Between a gripper's tilting cradle and its turning cup frame lies one plate. The frame's bearing is on its front, and the cylinder that turns the frame is on its back. Origin: the turning axis.

1. Front: a crossed roller bearing, 120 mm outside and 15 mm wide, fastened through its outer ring on a 105 mm circle.
2. Back: a rotary cylinder, 99 mm wide, with a 90 mm pilot 4 mm long and M8 threads at (±32, ±68). Its shaft drives the frame through the plate, so both must share one axis.
3. Two steel cheeks, 12 mm thick, carry the plate. One stands on its back with its inner face at x = -52. The other stands beside it with its inner face at x = 64.
4. Two stop lugs on the frame reach back beside the plate, to 4 mm short of its back. As the frame turns, they sweep past the plate's two corners at negative x, no nearer than 103.7 mm to the axis.
5. A pane of 1.5 kN acts 180 mm in front. The cylinder turns with 140 N m.
6. Build rate: 40 a year.

Bearing and cylinder must run true to each other, and welding on the cheeks would spoil any finished bore. The plate is therefore laser-cut from 20 mm S355 and welded first; then the bearing's recess and the cylinder's pilot bore are cut in one set-up. For that cut the plate's back rests on a flat fixture between the cheeks, where the cylinder will sit: the 4 mm pilot centres the cylinder, but only that face squares it to the bearing.

The recess is 120.05 mm across and 5 mm deep. It locates the ring and leaves 15 mm of plate behind it for eight tapped M5 holes. The pilot bore is 90 mm and goes right through, so the shaft has its way too.

The plate is 128 mm wide, which carries the one cheek fully, meets the other at its edge, and leaves 4 mm of wall beside the recess. It is 168 mm long, so the cylinder's screws stand 16 mm from its ends. Their heads are on the front, outside the bearing. The two corners at negative x are rounded by 15 mm. Square, they would stand 105.6 mm from the axis, and the frame's lugs would strike them; rounded, they stand 99.6 mm from it and clear the lugs by 4 mm.

CAD program (CadQuery, mm):

```python
"""Cradle plate. The rotary cylinder's pilot and the ring's recess are cut in one set-up, so that both turn about one axis.
z runs back from the pane: the plate's front is at z = 180, and its back at z = 200."""

import cadquery as cq

CRADLE_Z = 180
CRADLE_T = 20
CRADLE_CHEEK_T = 12
CRADLE_LEFT, CRADLE_RIGHT, CRADLE_END = -52, 64, 84
TURN_BEARING, RING_Z = (55, 120, 15), 185  # crossed roller bearing, and the floor of its recess
ROTARY_PILOT = 90
CLEARANCE = {3: 3.4, 4: 4.5, 5: 5.5, 6: 6.6, 8: 9, 10: 11, 12: 13.5}

ROTARY_SCREWS = [(x, y) for x in (-32, 32) for y in (-68, 68)]

RING_SEAT = TURN_BEARING[1] + 0.05

left = CRADLE_LEFT - CRADLE_CHEEK_T
front = cq.Workplane("XY", origin=(0, 0, CRADLE_Z))

result = (
    front.center((left + CRADLE_RIGHT) / 2, 0)
    .rect(CRADLE_RIGHT - left, 2 * CRADLE_END)
    .extrude(CRADLE_T)
    .edges("|Z and <X")
    .fillet(15)
    .copyWorkplane(front)
    .circle(ROTARY_PILOT / 2)
    .cutBlind(CRADLE_T)
    .copyWorkplane(front)
    .circle(RING_SEAT / 2)
    .cutBlind(RING_Z - CRADLE_Z)
    # Clearance holes
    .copyWorkplane(front)
    .pushPoints(ROTARY_SCREWS)
    .circle(CLEARANCE[8] / 2)
    .cutBlind(CRADLE_T)
    # Tapped holes
    .copyWorkplane(front)
    .polarArray(105 / 2, 22.5, 360, 8)
    .circle(5 / 2)
    .cutBlind(CRADLE_T)
)
```
